- Lengthwise member of a vehicle's removable deck frame. It passes the deck load down to a beam on the hull.
- 300 a year, used outdoors.
- Datum: y from the member's middle, z from its underside.
- The frame's end tubes, 40 mm high, close it off at y ±710. Four cross members of the same height butt against its side.
- The hull beam lies 1.5 mm below, over the full length, with foam tape between. At y −450, 0 and 450 the beam has M8 nuts whose heads fill that gap and give hard seats.
- M8 cap screws (head 13 mm) with 16 mm washers go in from above. They must end up below a deck plate that lies 1.5 mm over the member.
- Both frames are welded, so holes may be out by a millimetre or more.
- Worst load: 3,000 N anywhere along it.

The neighbours are 40 mm high, so a stock 40 × 40 × 2 tube in S235 gives flush joints all round. It is sawn square to 1,420 mm.

The worst load is 3,000 N about 150 mm past an outer seat. It puts 450 N m on the 2,300 mm³ that the holes leave there, or about 195 MPa against a yield of 235. Farther out, the tube sags 1.5 mm and rests on the beam below.

The screw heads have to disappear, so each fixing clamps the tube's bottom wall alone. The top wall is opened to 18 mm, which lets the 16 mm washer and the screw drop through. The bottom wall has an 11 mm hole, which leaves an M8 screw 1.5 mm of play all round for welding errors. Clamping the bottom wall also means that the screws can't crush the tube.

CAD program (CadQuery, mm):

```python
"""Deck stringer.

x runs along the member and stands for the brief's y; z = 0 is at mid-height, 20 mm above the underside.
"""

import cadquery as cq

deck_l = 1500
tube, tube_wall, tube_r = 40, 2, 4
frame_screw_ys = (-450, 0, 450)
stringer_holes = (11, 18)


def box_section(length, w, h, wall, r):
    inside = (
        cq.Workplane("XY")
        .box(length, w - 2 * wall, h - 2 * wall)
        .edges("|X")
        .fillet(r - wall)
    )
    return cq.Workplane("XY").box(length, w, h).edges("|X").fillet(r).cut(inside)


stringer_l = deck_l - 2 * tube

result = (
    box_section(stringer_l, tube, tube, tube_wall, tube_r)
    .copyWorkplane(cq.Workplane("XY", origin=(0, 0, tube / 2)))
    .pushPoints([(x, 0) for x in frame_screw_ys])
    .cboreHole(stringer_holes[0], stringer_holes[1], tube / 2)  # the screw head passes the top wall
)
```
